Between the two uprights at the bow of a small survey boat goes a cross rail. It ties them together, and people will lift the bow by it, with up to 340 N in the middle.

The uprights are 3 mm steel plates whose inner faces stand 249 mm apart, square to the rail. Each has a 5.5 mm hole on the rail's axis, and an M5 × 12 button-head screw comes through it from outside. The rail has to be removable with the uprights in place. Bare wet hands hold it, in sun and fresh water. One per boat, 100 boats a year.

A plain round bar is enough. I choose 18 mm in 6061-T6: comfortable to hold, and strong enough by a wide margin. 340 N in the middle of 249 mm gives 21 N m, and on a section modulus of 573 mm³ that is 37 MPa. A tube would be lighter, but each end would need a plug to take a thread.

The bar is faced to 249 mm in the lathe, so it fills the gap and the screws don't draw the uprights inward. Both ends are tapped M5, 14 mm deep. The screw reaches 9 mm past the plate, so it never bottoms.

The end edges have 0.5 mm chamfers. Powder coating, with the threads masked, protects the bar and separates the aluminium from the steel plates. In the threads the stainless screws still meet bare aluminium, so they go in with medium-strength threadlocker: it keeps the water out, so that they don't seize, and a hand that twists the bar doesn't undo them.

The model, in build123d:

```python
"""Bow rail."""

from build123d import *

PLATE_T = 3
BOW_POST_Y = 126
RAIL_D, RAIL_THREAD = 18, 14


def flipped(place, depth=0):
    """The place depth below this one, facing the other way."""
    return place * Location((0, 0, -depth), (180, 0, 0))


def drills(places, d, depth):
    """Holes that start 1 above each place and go depth below it."""
    return [place * Pos(0, 0, -depth) * Solid.make_cylinder(d / 2, depth + 1) for place in places]


length = 2 * BOW_POST_Y - PLATE_T

with BuildPart() as bar:
    Cylinder(RAIL_D / 2, length)
    chamfer(bar.edges().filter_by(GeomType.CIRCLE), 0.5)
    for end in (Pos(0, 0, length / 2), flipped(Pos(0, 0, -length / 2))):
        add(drills([end], 5, RAIL_THREAD) + drills([end], 4.2, RAIL_THREAD + 4), mode=Mode.SUBTRACT)

result = bar.part
```
